The part that actually squeezes the tube in our peristaltic pump is a free-running roller. Three of them orbit inside a curved track and press a silicone tube shut, one after another.

The roller's axis runs 16 mm from the rotor's axis. The track's radius is 26.6 mm at mid-width. Between roller and track 3.6 mm must remain, because the tube's two walls are 4.8 mm together and have to be squeezed. The flattened tube is 18 mm wide. The rotor's discs, whose inner faces are 22 mm apart, must not be touched.

It turns on two ball bearings, 4 × 9 × 4 mm, which lie 6.5 to 10.5 mm from its middle on both sides. Only their outer rings, 5.7 to 9 mm across, may touch it. The axle between them is 5.4 mm across.

Expect 150 N from the tube at worst, about 1,300 rpm, and media if a tube splits. We need 9,000 a year.

The gap to the track decides how well the tube seals, and the roller's diameter sets it directly: 26.6 − 16 − 3.6 leaves a radius of 7 mm. I turn the roller from 303 stainless bar, because turning holds that diameter closely and gives a smooth surface for the silicone. The steel also stands spilt media.

It is 21 mm long, which leaves 0.5 mm to each disc. The edges have 0.4 mm chamfers, so the full diameter is 20.2 mm long. The flattened tube, at 18 mm, stays on it and off the edges.

A seat 4 mm deep is bored in each end, at 8.99 mm for a light press on the bearing's outer ring. The wall outside it is 2.5 mm thick. With a bearing under each end, the 150 N is shared between two.

Between the seats the bore narrows to 7.5 mm. That makes a shoulder which stops each bearing by its outer ring only, and it clears the 5.4 mm axle by 1 mm all round.

The model, in OpenSCAD:

```openscad
// Roller.

$fn = 96;

ROLLER_D = 14;
ROLLER_L = 21;
ROLLER_LAND = 7.5;
RACE_D = 9;
RACE_W = 4;
PRESS = 0.02;
RACE_SEAT_D = RACE_D - PRESS / 2;

// A round piece from its corners (diameter, z).
module turned(profile) {
    rotate_extrude()
        polygon([for (p = profile) [p[0] / 2, p[1]]]);
}

end = ROLLER_L / 2;
land = ROLLER_L / 2 - RACE_W;
half = [
    [ROLLER_D, end - 0.4],
    [ROLLER_D - 0.8, end],
    [RACE_SEAT_D, end],
    [RACE_SEAT_D, land],
    [ROLLER_LAND, land]
];

turned(concat(half, [for (i = [len(half) - 1 : -1 : 0]) [half[i][0], -half[i][1]]]));
```
